The upper wall of a lantern's lid lets the exhaust out and keeps gusts from blowing straight in. Heights are from the axis of a cross pin.

- Lid neck: 78.1 mm outside, standing inside this part. It rises from a shoulder at -12.5 to +10, where its end can be flared outward.
- Cross pin: 3.0 mm, through both sides at height 0.
- Cap: 81 mm inside, to sit at +31 and be fixed there.
- A sliding part inside fills the bore up to +13, so the exhaust must leave above that.
- Outlet: at least 1,100 mm², with no single opening over 7 mm.
- A spring pushes the cap upward with up to 20 N; all of it passes through this part into the neck.
- Hot gas inside, rain outside.
- Make 50,000 a year.

Many small holes are easiest to punch while the sheet is flat. So this is a strip of 0.46 mm DC01 steel, pierced, rolled to 79 mm outside, seam welded, and only then beaded and flanged. Tin protects it.

The outlet has three staggered rows: 24 holes of 4.5 mm, 25 of 5.5 mm and 24 of 4.5 mm. Together they give 1,357 mm². The upper and lower rows each leave out the hole that would fall on the seam. Webs between rows are 2.4 mm, five times the thickness, so the wall stays firm.

The spring tries to pull the tube off the neck. A bead at +11 gives the flared end of the neck something to grip, and no rivets are needed. At the top a 1 mm flange takes the cap, whose rim is folded under it.

The pin's holes are 3.2 mm, a close fit, because this wall locates the pin. The foot stops 2 mm above the shoulder.

The part in FreeCAD (millimetres):

```python
"""Chimney. Z counts from the floor under the lantern; the cross pin's axis, from which the brief counts, is at Z = 193."""

from math import cos, tan
import FreeCAD as App
import Part
from FreeCAD import Vector

PIN_D = 3
T = 0.46
SEAM_GAP = 0.1  # between the ends of a ring or a rolled sheet, before they are welded
CHIMNEY_R, CHIMNEY_Z, CHIMNEY_BEAD_Z, FLANGE_Z, CAP_Z = 39.5, 182.5, 204, 224, 239.5
CHIMNEY = [(CHIMNEY_R, CHIMNEY_Z), (CHIMNEY_R, CHIMNEY_BEAD_Z - 2.4, 1.2), (CHIMNEY_R + 1.4, CHIMNEY_BEAD_Z, 2.4),
           (CHIMNEY_R, CHIMNEY_BEAD_Z + 2.4, 1.2), (CHIMNEY_R, FLANGE_Z, 0.3), (CHIMNEY_R + 1, FLANGE_Z)]
CHIMNEY_HOLES = [(4.5, 220, 25, 0), (5.5, 214.5, 25, 0.5), (4.5, 209, 25, 0)]
PIN_Z = 193
PIN_HOLE = PIN_D + 0.2


def path(corners):
    """Straights through the corners, joined by arcs."""
    points = [Vector(c[0], 0, c[1]) for c in corners]
    edges = []
    last = points[0]
    for a, b, c, corner in zip(points, points[1:], points[2:] + points[:1], corners[1:]):
        if len(corner) == 2:
            edges.append(Part.LineSegment(last, b).toShape())
            last = b
            continue
        into, out = (b - a).normalize(), (c - b).normalize()
        half = into.getAngle(out) / 2
        reach = corner[2] * tan(half)
        start, end = b - into * reach, b + out * reach
        middle = b + (out - into).normalize() * (corner[2] / cos(half) - corner[2])
        edges.append(Part.LineSegment(last, start).toShape())
        edges.append(Part.Arc(start, middle, end).toShape())
        last = end
    edges.append(Part.LineSegment(last, points[0]).toShape())
    return Part.Wire(edges)


def beside(corners, gauge):
    """The corners of a section's other face."""
    points = [Vector(c[0], 0, c[1]) for c in corners]
    along = [(b - a).normalize() for a, b in zip(points, points[1:])]
    left = [Vector(-v.z, 0, v.x) for v in along]
    moved = []
    for point, a, b, corner in zip(points, left[:1] + left, left + left[-1:], corners):
        p = point + (a + b) * (gauge / (1 + a.dot(b)))
        moved.append((p.x, p.z, *[r - gauge * (1 if a.cross(b).y < 0 else -1) for r in corner[2:]]))
    return moved


def section(corners, gauge):
    """The cut face of a sheet."""
    return Part.Face(path(corners + beside(corners, gauge)[::-1]))


def shell(corners, gauge):
    return section(corners, gauge).revolve(Vector(0, 0, 0), Vector(0, 0, 1), 360)


def row_holes(rows):
    """Diameter, angle and height of each hole round a wall."""
    return [(d, (k + start) * 360 / count, z) for d, z, count, start in rows for k in range(count)]


def pierce(body, holes, r):
    """Cuts these holes through the wall of the piece."""
    cutters = []
    for d, angle, z in holes:
        cutter = Part.makeCylinder(d / 2, 3, Vector(r - 1.5, 0, z), Vector(1, 0, 0))
        cutter.rotate(Vector(0, 0, 0), Vector(0, 0, 1), angle)
        cutters.append(cutter)
    return body.cut(cutters)


def pin_holes(d):
    return [(d, angle, PIN_Z) for angle in (0, 180)]


def chimney_holes():
    """Vents and pin holes, by their angle from the welded seam at the back."""
    return [hole for hole in row_holes(CHIMNEY_HOLES) if hole[1]] + [(d, angle + 90, z) for d, angle, z in pin_holes(PIN_HOLE)]


part = shell(CHIMNEY, T)
part = pierce(part, [(d, angle + 90, z) for d, angle, z in chimney_holes()], CHIMNEY_R)
seam = Part.makeBox(SEAM_GAP, 5, 2 * (CAP_Z - CHIMNEY_Z),
                    Vector(-SEAM_GAP / 2, CHIMNEY_R - 2.5, 2 * CHIMNEY_Z - CAP_Z))

result = part.cut(seam)
Part.show(result)
```
